- A robot's elbow turns in two ball bearings, 25 x 37 x 7, in one aluminium bore of 37. This part keeps their outer rings apart and square to each other.
- The facing sides of the rings are 8 apart.
- The lower ring rests on a lip with a 34 opening; the upper ring has only this part under it.
- A second spacer, 28.5 across, turns with the shaft inside it and must not be touched. The two are matched in length.
- Load: the forearm's weight, about 25 N, and the push that seats the upper bearing.
- It must not work loose, and may not shed particles.
- 40 a year.

Parallel faces matter more here than strength. If one face is out by 0.01 across 37, the upper ring tilts by 0.01/37 = 0.27 mrad, and the bearings work against each other.

The part is a plain ring, 8 long, turned from 303 tube. One face is finished before parting off. The parted face is then ground parallel to it, since a parting tool leaves it neither flat nor square. Grinding also sets the length that the inner spacer is matched to.

The bore is 34, the same as the lip's opening, so both outer rings are held on equal shoulders. It leaves 2.75 all round the turning spacer.

Outside it is 36.97. A press fit could stop it short of the lower ring; with 0.03 of room it slides down until it seats, and retaining compound fills the gap and holds it. Passivated stainless steel needs no coating that could flake or alter the length.

CAD program (build123d, mm):

```python
"""Bearing spacer. Bonded in the elbow's bore between the outer rings."""

from build123d import *

Z = Vector(0, 0, 1)
ORIGIN = Vector(0, 0, 0)
CUT = Mode.SUBTRACT
BEARING_6805 = (25, 37, 7)
BOND = 0.03
JOINT_BEARING_Z = (10, 25)
SHOULDER_6805 = 34
JOINT_SPACER_Z = (JOINT_BEARING_Z[0] + BEARING_6805[2], JOINT_BEARING_Z[1])


def rods(d, starts, way, length, mode=Mode.ADD):
    with Locations(*[Plane(Vector(p), z_dir=way) for p in starts]):
        Cylinder(d / 2, length, align=(Align.CENTER, Align.CENTER, Align.MIN), mode=mode)


def rod(d, start, way, length):
    rods(d, [start], way, length)


def holes(d, starts, way, depth):
    rods(d, starts, way, depth, CUT)


def hole(d, start, way, depth):
    holes(d, [start], way, depth)


bore = SHOULDER_6805
outside = BEARING_6805[1] - BOND
length = JOINT_SPACER_Z[1] - JOINT_SPACER_Z[0]

with BuildPart() as p:
    rod(outside, ORIGIN, Z, length)
    hole(bore, ORIGIN, Z, length)

result = p.part
```
